Eight Ø9 balls lock a robot's tool plate, and this piece drives them outward. Datum: the end face of the piston rod that carries it, with a Ø9.96 pilot, 2 mm high, and an M5 × 12 cap screw on the axis.

The plane of the balls is 5 mm above the datum when locked and 11.5 when open. If the parts have worn, the rod may run on until it is at 2. Ball centres must be at radius 16.54 when locked and able to fall back to 14.4 when open. The piece moves in a Ø26 bore, with 13.5 mm of height.

The rod pushes with 830 N. The balls act on a 45° seat and must clamp with at least 2.45 kN at a friction of 0.1. If the air fails, no pull on the tool may drive the piece back far enough to free it. About 20 cycles a day, greased. Quantity: five yearly.

Ball contact decides the material: 100Cr6, turned, hardened, then ground on the working faces.

From the foot up there are three working zones. An 8° wedge is Ø24 at the locked height. At a friction of 0.1 it turns 830 N into 830 / (0.139 + 0.099) = 3.5 kN on the balls, which leaves about 2.6 kN of clamp. It goes on toward the foot, so 3 mm of further travel takes up 0.42 mm of wear.

Next comes a cylindrical land, Ø23.6 and 1.3 long. A ball on it has no push along the axis, so a load can't drive the cam further back. Then a 45° ramp falls to a Ø19.8 nose, where the balls reach radius 14.4.

The screw's head is sunk in an Ø10 counterbore over a 5 mm web. The whole is 13 high.

The model, in CadQuery:

```python
"""Cam."""

from math import hypot, radians, tan
import cadquery as cq

CLEAR = {1.6: 1.8, 3: 3.4, 4: 4.5, 5: 5.5, 6: 6.6, 8: 9}
COUNTERBORE = {4: 7.5, 5: 9.5, 6: 11, 8: 14}
CAM_PILOT = 10
TAKE_UP = 3
CAM_D, CAM_LAND, CAM_NOSE, CAM_H, CAM_TOUCH, CAM_LAND_TO, CAM_SEAT, CAM_WEDGE = 24, 23.6, 19.8, 13, 5, 7.7, 7.5, 8
RAMP_RISE = (CAM_LAND - CAM_NOSE) / 2
CAM_FOOT = CAM_D + 2 * (TAKE_UP + 1) * tan(radians(CAM_WEDGE))
CAM_OUT = [(CAM_FOOT, 0, 0.5), (CAM_FOOT, CAM_TOUCH - TAKE_UP - 1), (CAM_LAND, CAM_TOUCH + (CAM_D - CAM_LAND) / 2 / tan(radians(CAM_WEDGE))),
           (CAM_LAND, CAM_LAND_TO), (CAM_NOSE, CAM_LAND_TO + RAMP_RISE), (CAM_NOSE, CAM_H, 0.5)]
CAM_IN = [(CAM_PILOT + 0.05, 0, 0.3), (CAM_PILOT + 0.05, 2.5, 0.5), (CLEAR[5], 2.5), (CLEAR[5], CAM_SEAT), (COUNTERBORE[5] + 0.5, CAM_SEAT, 0.5), (COUNTERBORE[5] + 0.5, CAM_H)]


def corners(contour, bore=False):
    """A contour's points (diameter, z), with its chamfers worked out."""
    points = []
    for k, (d, z, *edge) in enumerate(contour):
        if not edge:
            points.append((d, z))
            continue
        for n in (k - 1, k + 1):
            if 0 <= n < len(contour):
                share = edge[0] / hypot((contour[n][0] - d) / 2, contour[n][1] - z)
                points.append((d + (contour[n][0] - d) * share, z + (contour[n][1] - z) * share))
            else:
                points.append((d + edge[0] * (2 if bore else -2), z))
    return points


def half_section(contour, bore=False):
    points = [(d / 2, z) for d, z in corners(contour, bore)]
    return cq.Workplane("XZ").polyline([(0, points[0][1]), *points, (0, points[-1][1])]).close()


cam = half_section(CAM_OUT).revolve(360, (0, 0, 0), (0, 1, 0))
cam = cam.cut(half_section(CAM_IN, bore=True).revolve(360, (0, 0, 0), (0, 1, 0)))

result = cam
```
